Please design the upper body and inner wings, in one piece, of a 1.6 kg tailless drone that cruises at 15 m/s.

Datum: x from the centreline, y aft, z up from the chord plane.

- Outer wings, x ±241: section from y −41 to 124, 19 thick.
- Nose, y −190: 99 wide.
- Belly shell and 1.3 mm deck: from below, at z −16.
- Spar, 10 mm, at y 30 and rod, 4 mm, at y 62, both at z 2.5.
- Rotor saddles: x 186 to 241, y −27 to 82.
- Six 1.8 mm wires a side, along y 41.5 from body to saddle; covers close the wing below them.
- Boards up to 54 wide, y −90 to 15, reached from above through a hatch on four 6 mm posts: (±27, −121) and (±41, 10), top at z 13.
- Airspeed probe on top at y −154, with a 4 mm hose.

The spar carries the bending of a 4 g pull-up. Outdoor use; 3,000 a year.

The spar carries the bending, so this piece only has to hold its shape, spread lift and weigh little. I choose expanded polypropylene at 0.04 g/cm³, steam-moulded.

Everything inside opens up or down, so the mould needs no slides. Pockets have 1.5 degrees of draft and leave free webs of 5 mm or more, two beads; the skin over the wires is thinner, and the webs beside the post holes narrow to 4.5 mm at the least. The spar's groove is 10.05 wide with a round roof and opens downward, so the full-length tube can be laid in.

The belly's seat is bevelled 30 degrees at both sides. That centres the belly and avoids a feather edge. Above, a 62 × 128 mm bay clears the 54 mm boards, with the hatch seated at z 13. The post holes are 7.2 mm at their narrowest, so the posts pass freely.

With no tail to trim it, the inner wing's camber line sags by up to 1.9 mm near 80% of the chord. The trailing edge there stays about 3 mm thick, because beads cannot fill a sharp one.

The model, in CadQuery:

```python
"""Centre wing."""

import math
import cadquery as cq

DRAFT, FOAM_DRAFT, SEAM_DRAFT = 1, 1.5, 0.6
GLUE = 0.05
FAR = 700
SIDES = (-1, 1)
CENTRE_ROWS = [
    (0, -260, 142, 25.5, 0.48, 0.9, 13.5, 52, 0.48, 27, 0),
    (20, -253, 141, 24.5, 0.48, 0.92, 13.5, 52, 0.47, 26, 0),
    (31, -243, 140, 23, 0.47, 0.98, 12.5, 51, 0.46, 23, 0),
    (39, -222, 138, 22, 0.46, 0.96, 10.5, 44.5, 0.44, 15, 0),
    (46, -201, 134, 21, 0.43, 0.9, 5.5, 37, 0.39, 7, 0),
    (53, -178, 129, 19.5, 0.4, 0.8, 3, 29.5, 0.33, 3.5, 0),
    (63, -133, 123, 17, 0.35, 0.64, 2, 21, 0.26, 2, 0.8),
    (72, -95, 120, 15.3, 0.31, 0.54, 1.6, 12, 0.25, 1.6, 1.6),
    (80, -81, 119, 14.6, 0.28, 0.5, 1.6, 8.6, 0.27, 1.6, 1.9),
    (100, -73, 119, 14, 0.28, 0.5, 1.6, 7.6, 0.28, 1.6, 1.9),
    (160, -59, 121, 13, 0.28, 0.5, 1.6, 7.1, 0.28, 1.6, 1.7),
    (241, -41, 124, 11.7, 0.28, 0.5, 1.6, 6.4, 0.28, 1.6, 1.5)]
REFLEX_AT = 0.8      # share of the chord
WING_JOINT = CENTRE_ROWS[-1][0]
NOSE_JOINT = -190
DROOP_FROM, DROOP = -80, 11
FOIL_POINTS = 16
SPAR_Y = 30
SPAR_Z = 2.5
SPAR_D = 10
ROD_Y = 62
ROD_D = 4
WIRE_Y = 41.5
WIRE_WAY = (11, 5)
COVER_X, COVER_Y = 48, (24, 48.5)
COVER_PANEL = (58, 180, -35, 68)     # inner end, outer end, front, rear
WING_HOLLOWS, HOLLOW_Y = [(63.5, 116, 7), (122, 174, 6.5)], (-29, 19)      # inner end, outer end, ceiling
BELLY_Z, BELLY_BEVEL = -16, 30
BELLY_SEAT = [(-220, 39), (-150, 53.5), (-90, 61), (-45, 62.5), (0, 58), (60, 49), (110, 42), (170, 26)]      # y, half width between the bevels
BAY = (31, -112, 16)                 # half width, front, rear
CHAMBERS = [((25, -200, -160), -3), ((39, -168, -140), 0), ((44, -148, -98), 6.2), ((55, -106, -41), 8), ((52, -50, -1), 7.9), ((32, -10, 38), 7.8), ((32.5, 28, 78), 15.8),
            ((41, 44, 106), 7), ((29, 70, 126), 10), ((15, 110, 150), -4),
            ((22, -163, -137), 6), ((51, -130, -96), 4.5), ((20, 32, 66), 20), ((21, 60, 100), 15), ((46, -160, -120), -2), ((37, -183, -150), -5), ((34, 95, 133), 4),
            ((47, 22, 39), 2), ((5, -159, -137), 9)]
HATCH_SEAT, HATCH_FRONT, HATCH_REAR, HATCH_R = 13, (35, -131), (49, 22), 9
HATCH_SCREWS = [(s * x, y) for x, y in ((27, -121), (41, 10)) for s in SIDES]
SEAM, POST_HOLE = 0.1, 7.2
DECK_T = 1.3
DECK_TOP = BELLY_Z + DECK_T
DECK_OUTLINE = [(22, -180), (22, -160), (33, -154), (33, -114), (30, -108), (30, -4), (46, 3), (46, 38), (30, 44), (30, 62)]
PROBE_Y, PROBE_RAKE, PROBE_SINK = -154, 15, 1
PROBE_ROWS = [(0, 16, 8), (1.7, 15.5, 7.7), (2.8, 11.5, 5.4), (5.5, 7.5, 3.8), (12, 6, 3.1), (23.5, 4.4, 2.5), (26, 3.4, 1.9), (27, 1.4, 0.8)]
HOSE_HOLE = 7.5
SADDLE_X, SADDLE_Y, SADDLE_R, SADDLE_PAST = 186, (-27, 82), 26, 7


def peg(d, z0, z1, draft=DRAFT, at=(0, 0)):
    """A round peg, d across at z0, that narrows toward z1."""
    high = abs(z1 - z0)
    return cq.Solid.makeCone(d / 2, d / 2 - high * math.tan(math.radians(draft)), high,
                             cq.Vector(at[0], at[1], z0), cq.Vector(0, 0, math.copysign(1, z1 - z0)))


def outline_of(points, r=0.0):
    """A closed outline, with rounded corners if r is given."""
    outline = cq.Wire.makePolygon([cq.Vector(x, y, 0) for x, y in points], close=True)
    if not r:
        return outline
    face = cq.Face.makeFromWires(outline)
    return face.fillet2D(r, face.Vertices()).outerWire()


def plate(width, length, r=0.0, at=(0, 0)):
    (x, y), w, h = at, width / 2, length / 2
    return outline_of([(x - w, y - h), (x + w, y - h), (x + w, y + h), (x - w, y + h)], r)


def bay(size, r):
    half, front, rear = size
    return plate(2 * half, rear - front, r, (0, (front + rear) / 2))


def symmetric(half_outline, r, grow=0.0):
    """An outline from its right half, with rounded corners."""
    outline = outline_of(half_outline + [(-x, y) for x, y in half_outline[::-1]], r)
    return outline.offset2D(grow)[0] if grow else outline


def drawn(outline, z0, z1, draft=DRAFT):
    """An outline at z0, drawn to z1 and narrowing on the way."""
    start = outline.moved(cq.Location(cq.Vector(0, 0, z0)))
    if not draft:
        return cq.Solid.extrudeLinear(start, [], cq.Vector(0, 0, z1 - z0))
    end = outline.offset2D(-abs(z1 - z0) * math.tan(math.radians(draft)), "intersection")[0]
    return cq.Solid.makeLoft([start, end.moved(cq.Location(cq.Vector(0, 0, z1)))], True)


def row_at(rows, at):
    """The row at a place between the given ones, on curves that never overshoot them."""
    k = min(max(sum(row[0] <= at for row in rows) - 1, 0), len(rows) - 2)
    step = rows[k + 1][0] - rows[k][0]
    t = (at - rows[k][0]) / step

    def slope(i, column):
        rates = [(b[column] - a[column]) / (b[0] - a[0]) for a, b in zip(rows[max(i - 1, 0):i + 1], rows[max(i, 1):i + 2])]
        return 2 * rates[0] * rates[-1] / (rates[0] + rates[-1]) if rates[0] * rates[-1] > 0 else 0

    return (at, *((1 + 2 * t) * (1 - t) ** 2 * rows[k][c] + t * t * (3 - 2 * t) * rows[k + 1][c]
                  + step * t * (1 - t) * ((1 - t) * slope(k, c) - t * slope(k + 1, c)) for c in range(1, len(rows[k]))))


def even(rows, count, weights):
    """So many rows at even steps along the curve that the weighted columns describe: a loft through uneven sections bulges."""
    fine = [row_at(rows, rows[0][0] + (rows[-1][0] - rows[0][0]) * i / 500) for i in range(501)]
    run = [0]
    for a, b in zip(fine, fine[1:]):
        run.append(run[-1] + math.hypot(b[0] - a[0], *(w * (b[c] - a[c]) for c, w in weights.items())))
    spots = list(zip(run, (row[0] for row in fine)))
    return [row_at(rows, row_at(spots, run[-1] * i / (count - 1))[1]) for i in range(count)]


def curve(points):
    return cq.Edge.makeSpline(points, parameters=list(range(len(points))))


def droop(y):
    """The chine sinks toward the nose."""
    return -DROOP * (min(y - DROOP_FROM, 0) / (NOSE_JOINT - DROOP_FROM)) ** 2


def foil_heights(row, u):
    """Back and belly of a section at the share u of its chord."""
    def ordinate(height, crest, power, tail):
        return height * (u / crest * (max(1 - u, 0) / (1 - crest)) ** (1 / crest - 1)) ** power + tail * u

    sag = ordinate(row[10], REFLEX_AT, 1 / (1 / REFLEX_AT - 1), 0)
    return ordinate(*row[3:7]) - sag, -ordinate(row[7], row[8], 0.5, row[9]) - sag


def foil(row, x):
    """A reflexed aerofoil with a blunt trailing edge, across the wing at x."""
    lead, trail, arc = row[1], row[2], 0.85 * math.pi
    back, belly = [], []
    for k in range(FOIL_POINTS + 1):
        u = (1 - math.cos(arc * k / FOIL_POINTS)) / (1 - math.cos(arc))
        y, (top, bottom) = lead + u * (trail - lead), foil_heights(row, u)
        back.append(cq.Vector(x, y, droop(y) + top))
        belly.append(cq.Vector(x, y, droop(y) + bottom))
    bulge = cq.Vector(x, trail + 0.1 * (row[6] + row[9]), 0)
    return cq.Wire.assembleEdges([curve(back[::-1] + belly[1:]), curve([belly[-1], bulge, back[-1]])])


def centre_row(x):
    return row_at([(-CENTRE_ROWS[1][0], *CENTRE_ROWS[1][1:]), *CENTRE_ROWS], abs(x))


def skin_at(x, y):
    """Heights of the back and the belly at a place in plan."""
    row = centre_row(x)
    return [droop(y) + z for z in foil_heights(row, max((y - row[1]) / (row[2] - row[1]), 0))]


def centre_skin():
    spots = [row[0] for row in even(CENTRE_ROWS, 28, {1: 0.5, 7: 1})]
    return cq.Solid.makeLoft([foil(centre_row(x), x) for x in [-x for x in spots[:0:-1]] + spots])


def spar_groove(d, y, x0, x1):
    """A channel for a spar, open to the underside."""
    flare = 25 * math.tan(math.radians(FOAM_DRAFT))
    return (
        cq.Workplane("YZ", origin=(x0, 0, 0))
        .moveTo(y - d / 2, SPAR_Z)
        .lineTo(y - d / 2 - flare, SPAR_Z - 25)
        .lineTo(y + d / 2 + flare, SPAR_Z - 25)
        .lineTo(y + d / 2, SPAR_Z)
        .threePointArc((y, SPAR_Z + d / 2), (y - d / 2, SPAR_Z))
        .close()
        .extrude(x1 - x0)
        .val()
    )


def hollow_plan(x0, x1, side=1):
    return plate(x1 - x0, HOLLOW_Y[1] - HOLLOW_Y[0], 4, (side * (x0 + x1) / 2, sum(HOLLOW_Y) / 2))


def underside_pockets():
    """The chambers under the centre wing, and its channels for spar, rod and wires."""
    reach = SADDLE_X + 4
    wires = plate(2 * reach, WIRE_WAY[0] + 3, at=(0, WIRE_Y - 1))
    return [*[drawn(bay(size, 4), top, BELLY_Z - 1, -FOAM_DRAFT) for size, top in CHAMBERS],
            *[drawn(hollow_plan(x0, x1, side), top, SPAR_Z - SPAR_D / 2 - 1, -FOAM_DRAFT) for x0, x1, top in WING_HOLLOWS for side in SIDES],
            spar_groove(SPAR_D + GLUE, SPAR_Y, -reach, reach), spar_groove(ROD_D + GLUE, ROD_Y, -reach, reach),
            drawn(wires, SPAR_Z - SPAR_D / 2 - 1, SPAR_Z + WIRE_WAY[1] / 2, FOAM_DRAFT)]


def saddle_plan(side=1):
    return plate(WING_JOINT + SADDLE_PAST - SADDLE_X, SADDLE_Y[1] - SADDLE_Y[0], SADDLE_R,
                 (side * (SADDLE_X + WING_JOINT + SADDLE_PAST) / 2, sum(SADDLE_Y) / 2))


def hatch_plan():
    return symmetric([HATCH_FRONT, HATCH_REAR], HATCH_R)


def belly_room():
    """The belly's seat is bevelled at both sides: it centres the belly, and leaves no feather edge on the foam."""
    run = 110
    low = BELLY_Z - run * math.tan(math.radians(BELLY_BEVEL))
    return cq.Solid.makeLoft([
        cq.Wire.makePolygon([cq.Vector(-half, y, BELLY_Z), cq.Vector(half, y, BELLY_Z),
                             cq.Vector(half + run, y, low), cq.Vector(-half - run, y, low)], close=True)
        for y, half in even(BELLY_SEAT, 12, {})])


def cover_plan():
    """The seats of both channel covers, and the spar's way between them."""
    (inner, outer, front, rear), (fore, aft), end = COVER_PANEL, COVER_Y, SADDLE_X + 4
    half = [(inner, fore), (inner, front), (outer, front), (outer, fore), (end, fore), (end, aft), (outer, aft), (outer, rear), (COVER_X, rear), (COVER_X, aft)]
    return outline_of(half + [(-x, y) for x, y in half[::-1]])


wing = (
    cq.Workplane(obj=centre_skin())
    .intersect(cq.Workplane(origin=(0, NOSE_JOINT, 0)).box(2 * FAR, FAR - NOSE_JOINT, 2 * FAR, centered=(True, False, True)))
    .cut(belly_room())
    .cut(drawn(hatch_plan(), HATCH_SEAT, HATCH_SEAT + 30, -SEAM_DRAFT))
    .cut(drawn(bay(BAY, 5), -1, HATCH_SEAT + 1, -FOAM_DRAFT))
)
for z in (HATCH_SEAT + 1, BELLY_Z - 1):
    for place in HATCH_SCREWS:
        wing = wing.cut(peg(POST_HOLE, 0, z, -DRAFT, place))
wing = wing.newObject([wing.val().cut(*underside_pockets())]).clean()
wing = (
    wing.cut(drawn(symmetric(DECK_OUTLINE, 3, 0.3), BELLY_Z - 1, DECK_TOP, 0))
    .cut(drawn(cover_plan(), SPAR_Z - SPAR_D / 2, BELLY_Z - 16, -SEAM_DRAFT))
)
for side in SIDES:
    for z in SIDES:
        wing = wing.cut(drawn(saddle_plan(side), 0, 15 * z, -SEAM_DRAFT))

probe_seat = (
    cq.Workplane("XY")
    .workplane(offset=-PROBE_SINK)
    .ellipse(PROBE_ROWS[0][2] + SEAM, PROBE_ROWS[0][1] + SEAM)
    .extrude(5)
    .rotate((0, 0, 0), (1, 0, 0), PROBE_RAKE)
    .translate((0, PROBE_Y, skin_at(0, PROBE_Y)[0]))
)
wing = wing.cut(probe_seat).cut(peg(HOSE_HOLE, CHAMBERS[-1][1] - 1, 30, -FOAM_DRAFT, (0, PROBE_Y + 1.5)))

result = wing
```
